The forearm of a door closer changes length by sliding this piece in a steel tube with a 16 x 7 mm opening. Take the tube's elbow pin as datum. An M6 clamping screw passes through a slot in the tube's wall and can stand anywhere from 44 to 132 mm out. The pin at the far end must then lie 207 to 295 mm out. Inside the tube, another piece fills the first 35 mm; the tube ends at 168.5. The far pin is 4 mm thick and passes through a fork with an 8.4 mm gap, whose root lies 12.5 mm beyond the pin. The fork tilts up and down on it. With 70 N m at the elbow, the piece bends sideways with up to 31 N m at the tube's mouth. Indoor use; 50,000 a year.

Pin and screw keep one distance: 207 - 44 = 163 mm. Behind the screw there are 9 mm before the tube's filled end, so the tail is 8 mm long.

The section is 15.2 x 6 mm, which slides in the 16 x 7 opening and stands on edge against the sideways load: 31 N m on about 225 mm³ is 140 MPa. S235 mild steel yields at 235.

The other end needs a different shape, 7.8 mm wide to enter the fork and 11 mm high round a 4.1 mm hole, with a 6.5 mm radius that clears the fork's root. Drop forging makes both shapes in one blank. The change runs from 9 to 30 mm from the pin, and the tube never comes nearer than 38. Edges and cheeks carry the flash and are milled to size; the broad faces stay as forged. Then the rod is drilled and tapped M6.

CAD program (FreeCAD, mm):

```python
"""Rod."""

from math import radians, sin, tan

import FreeCAD as App
import Part
from FreeCAD import Vector

FORGE_DRAFT = 5
ROD_W, ROD_T, ROD_SCREW, ROD_TAIL, ROD_STOCK = 15.2, 6, 163, 8, 1
EYE_H, EYE_T, EYE_R, TAPER_FROM, TAPER_TO = 11, 7.8, 6.5, 30, 9
RIVET_HOLE = 4.1


def rod_section(x, side, h, radius=2):
    """Hexagon across the rod at x, rounded at its top and bottom corners."""
    top = side - tan(radians(FORGE_DRAFT)) * h / 2
    corners = [
        Vector(x, y, z)
        for y, z in ((side, 0), (top, h / 2), (-top, h / 2), (-side, 0), (-top, -h / 2), (top, -h / 2))
    ]
    edges = []
    start = corners[0]
    for i in range(1, 7):
        corner = corners[i % 6]
        if i % 3 == 0:
            edges.append(Part.LineSegment(start, corner).toShape())
            start = corner
            continue
        back = (corners[i - 1] - corner).normalize()
        ahead = (corners[(i + 1) % 6] - corner).normalize()
        half = back.getAngle(ahead) / 2
        first = corner + back * (radius / tan(half))
        middle = corner + (back + ahead).normalize() * (radius / sin(half) - radius)
        last = corner + ahead * (radius / tan(half))
        edges.append(Part.LineSegment(start, first).toShape())
        edges.append(Part.Arc(first, middle, last).toShape())
        start = last
    return Part.Wire(edges)


def rod_forging():
    """Along -x from its eye, with stock on its edges and cheeks."""
    edge, cheek = ROD_W / 2 + ROD_STOCK, EYE_T / 2 + ROD_STOCK
    sections = []
    for x, side, h in (
        (-ROD_SCREW - ROD_TAIL, edge, ROD_T),
        (-TAPER_FROM, edge, ROD_T),
        (-TAPER_TO, EYE_T / 2 - 0.1, EYE_H),
        (2 - TAPER_TO, cheek, EYE_H),
        (EYE_R + 1, cheek, EYE_H),
    ):
        sections.append(rod_section(x, side, h))
    rod = Part.makeLoft(sections, True, True)

    tail, lean = -ROD_SCREW - ROD_TAIL, tan(radians(FORGE_DRAFT)) * EYE_H
    points = [(0, -EYE_H), (0, EYE_H), (tail + lean, EYE_H), (tail, 0), (tail + lean, -EYE_H), (0, -EYE_H)]
    profile = Part.makePolygon([Vector(x, -ROD_W, z) for x, z in points])
    outline = Part.Face(profile).extrude(Vector(0, 2 * ROD_W, 0))
    eye = Part.makeCylinder(EYE_R, 2 * ROD_W, Vector(0, -ROD_W, 0), Vector(0, 1, 0))
    return rod.common(outline.fuse(eye).removeSplitter())


# milled to slide in the tube and to enter the fork
milled = Part.makeBox(2 * TAPER_TO, EYE_T, 2 * EYE_H, Vector(-TAPER_TO, -EYE_T / 2, -EYE_H)).fuse(
    Part.makeBox(
        ROD_SCREW + ROD_TAIL,
        ROD_W,
        2 * EYE_H,
        Vector(-TAPER_TO - (ROD_SCREW + ROD_TAIL), -ROD_W / 2, -EYE_H),
    )
)

rivet_hole = Part.makeCylinder(RIVET_HOLE / 2, ROD_W, Vector(0, -ROD_W / 2, 0), Vector(0, 1, 0))
screw_hole = Part.makeCylinder(6 / 2, 2 * EYE_H, Vector(-ROD_SCREW, 0, -EYE_H))

result = rod_forging().common(milled).cut(rivet_hole).cut(screw_hole).removeSplitter()
Part.show(result)
```
